The middle joint of a prosthetic finger is moved by a rod, and the clearances in its pins would let the tip rattle. A torsion spring is to push the tip gently open at all times. Datum: the joint axis.

- Travel: the tip curls 94° from straight to shut, which winds the spring up.
- Torque: at least 4 N mm straight, at most 20 N mm shut, so that the drive hardly feels it.
- Arbor: a plastic sleeve 4.1 mm outside. The slot for the coil is 4.9 mm wide.
- Fixed end: rests on a round bar 3 mm across, 8 mm behind the axis and 4 mm to the back of the finger.
- Moving end: enters a hole 0.8 mm across and 2.4 mm deep, whose mouth lies 2.85 mm from the axis, offset 2.3 mm.
- Sweat and grease are present. Four per hand, 600 a year.

The slot and sleeve nearly settle the coil. With the tip curled 70° from straight, wire of 0.5 mm on a mean diameter of 4.8 mm leaves 4.3 mm inside, and about 8.4 turns at 0.51 mm pitch take 4.8 mm of the 4.9 mm slot.

Those turns hold 126 mm of wire. I wind the spring 70° in the straight finger, so it reaches 164° when shut. With E at 185,000 MPa the stress is E × angle × d / 2L, which comes to about 450 MPa straight and 1,050 shut. Drawn stainless spring wire of about 2,050 MPa stands that, and sweat too. The torque runs from about 5.5 to 13 N mm.

With the tip curled 70° the coil is already wound by 140°. A spring made to that shape would not push at all in the straight finger, where 4 N mm are needed. So the program draws it in its free shape, in which it is ordered: 7.97 turns (2,868° from leg to leg) on a mean diameter of 5.04 mm, at 0.535 mm pitch. Winding narrows it to 4.26 mm inside when shut, which still clears the sleeve by 0.16 mm, and closes the pitch to 0.506 mm, at which the coils are just clear of each other.

The long leg, 11 mm, passes its bar by 3 mm and can't slip off. The short leg, 4.8 mm, goes 1.95 mm into its hole. Both leave the coil at a tangent, so there are no sharp bends to crack.

The part in CadQuery (millimetres):

```python
"""Return spring in its free shape. In the finger it is wound up by 70 degrees when straight and 164 when shut."""

import math
import cadquery as cq

KNUCKLE_POSE = 53
KNUCKLE_RANGE = (-10, 80)
PROXIMAL_L = 33
ROD_ROOT = (2.8, -4.8)
ROD_TIP = (3.2, 4)
MIDDLE_OPEN = 6
SPACER_AT = (25, -4)
SPACER_D = 3
SPRING_WIRE = 0.5
SPRING_R = 2.4  # this and the pitch are as fitted, with the tip curled 70 degrees from straight
SPRING_PITCH = 0.51
SPRING_TURNS = 8
SPRING_LEGS = (11, 4.8)
SPRING_PRELOAD = 70  # degrees wound in the straight finger


def polar(r, angle, about=(0, 0)):
    return about[0] + r * math.cos(math.radians(angle)), about[1] + r * math.sin(math.radians(angle))


def turned(point, angle):
    return polar(math.hypot(*point), math.degrees(math.atan2(point[1], point[0])) + angle)


TIP_ANGLE = math.degrees(math.atan2(ROD_TIP[1], ROD_TIP[0]))


def rod_tip(knuckle, middle):
    x, z = turned(ROD_TIP, middle)
    return turned((PROXIMAL_L + x, z), knuckle)


ROD_L = math.dist(ROD_ROOT, rod_tip(KNUCKLE_RANGE[0], MIDDLE_OPEN))


def middle_angle(knuckle):
    """The angle to which the coupling rod sets the middle joint."""
    x, z = turned(ROD_ROOT, -knuckle)
    span, arm = math.hypot(PROXIMAL_L - x, z), math.hypot(*ROD_TIP)
    return math.degrees(math.atan2(-z, PROXIMAL_L - x) + math.acos((ROD_L ** 2 - span ** 2 - arm ** 2) / (2 * span * arm))) - TIP_ANGLE


MIDDLE_POSE = middle_angle(KNUCKLE_POSE)


def spring_lay():
    """The heading of the long leg, which lies on the spacer, and the angle wound from there to the short leg, which sticks in the core's hole."""
    x, z = PROXIMAL_L - SPACER_AT[0], -SPACER_AT[1]
    heading = math.degrees(math.atan2(z, x) - math.asin((SPRING_R + (SPACER_D + SPRING_WIRE) / 2) / math.hypot(x, z)))
    return heading, 360 * SPRING_TURNS + MIDDLE_POSE + TIP_ANGLE - heading


def spring_path():
    """The free shape, round z, the long leg coming in along x."""
    fitted = spring_lay()[1] / 360
    turns = fitted - (SPRING_PRELOAD + MIDDLE_POSE - MIDDLE_OPEN) / 360
    r, pitch = SPRING_R * fitted / turns, SPRING_PITCH * fitted / turns  # unwound, the same wire makes fewer and wider turns
    start = cq.Vector(0, -r, -turns * pitch / 2)
    end = cq.Vector(*polar(r, 360 * turns - 90), turns * pitch / 2)
    coil = cq.Wire.makeHelix(pitch, turns * pitch, r).moved(cq.Location((0, 0, start.z), (0, 0, 1), -90))
    return start - cq.Vector(SPRING_LEGS[0], 0, 0), start, coil, end, end + cq.Vector(*polar(SPRING_LEGS[1], 360 * turns), 0)


tail, start, coil, end, tip = spring_path()
spring = (
    cq.Workplane(cq.Plane(origin=start, xDir=(0, 1, 0), normal=coil.tangentAt(0)))
    .circle(SPRING_WIRE / 2)
    .sweep(coil, isFrenet=True)
    .union(cq.Workplane(obj=cq.Solid.makeCylinder(SPRING_WIRE / 2 - 0.01, SPRING_LEGS[0] + 0.1, tail, start - tail)))
    .union(cq.Workplane(obj=cq.Solid.makeCylinder(SPRING_WIRE / 2 - 0.01, SPRING_LEGS[1] + 0.1, tip, end - tip)))
)

result = spring
```
